Gear reducers on a gantry robot turn pinions that run on racks. The tooth mesh is set at assembly by shifting the whole reducer. This part goes between reducer and machine.

Measured from the reducer's axis:
- Reducer: flange 115 mm square, pilot 110 h7 and 11 mm long, four M8 threads on a 130 mm circle at 45°.
- Machine: a flat face with a 90 mm hole, and M8 threads at x = 0 and ±50, y = ±82 mm. Washers are 16 mm across.
- The axis must shift ±3 mm along y.
- Nothing may stand out towards the machine's face.
- Peak pinion force: 4.3 kN along x and 1.6 kN along y, with 136 Nm of housing torque. In two of the three places only the four corner screws can be reached, and the force along x is 3.7 kN at most.
- 90 a year.

The reducer has to be fixed to the plate once and the plate shifted on the machine, so there are two separate sets of screws. The plate is S235, 145 × 190 × 12 mm, laser-cut, with its 110 mm bore finished to H7 for the pilot. A 0.5 mm chamfer leads the pilot in. At 12 mm it is just thicker than the pilot is long, so the pilot can't touch the machine.

The flange screws go in from behind. Their low heads sink into 5 mm recesses, which leaves 7 mm of plate under them. Six slots along y, 9 mm wide, give the ±3 mm. They lie outside the flange, so a driver reaches them with the reducer in place.

Friction holds the setting: six M8 screws at about 16 kN and 0.12 give 11.5 kN, and four give 7.7 kN. Zinc plating protects it without paint under the faces.

The part in build123d (millimetres):

```python
"""Reducer plate."""

import math
from build123d import *

THIN = 12
CLEARANCE = {5: 5.5, 6: 6.6, 8: 9, 10: 11, 12: 13.5, 16: 17.5}
BUTTON_RECESS = 14.5  # counterbore for ISO 7380 M8


def grid(dx, dy, x=0, y=0):
    return [(x + i * dx / 2, y + j * dy / 2) for i in (-1, 1) for j in (-1, 1)]


def diagonal(circle):
    return grid(circle / math.sqrt(2), circle / math.sqrt(2))


PILOT = 110
FLANGE_SCREWS = diagonal(130)
FLANGE_RECESS = (BUTTON_RECESS, 5)  # the flange screws go in from behind the plate
MOUNT_L = 190
MOUNT_W = 145
MOUNT_SLOT = 6
MOUNT_SCREWS = [(x, y) for x in (-50, 0, 50) for y in (-82, 82)]
FLIP = Rot(180, 0, 0)


def recessed(face, points, hole, d, depth):
    with Locations(face), Locations(*points):
        CounterBoreHole(hole / 2, d / 2, depth)


slot_angle = 90

with BuildPart() as part:
    with BuildSketch():
        RectangleRounded(MOUNT_W, MOUNT_L, 5)
        Circle(PILOT / 2, mode=Mode.SUBTRACT)  # H7 for the reducer's pilot
        with Locations(*MOUNT_SCREWS):
            SlotCenterToCenter(MOUNT_SLOT, CLEARANCE[8], rotation=slot_angle, mode=Mode.SUBTRACT)
    extrude(amount=THIN)
    chamfer(part.edges().filter_by(GeomType.CIRCLE).filter_by(lambda e: e.radius > 50).sort_by(Axis.Z)[-1], 0.5)
    recessed(FLIP, FLANGE_SCREWS, CLEARANCE[8], *FLANGE_RECESS)

result = part.part
```
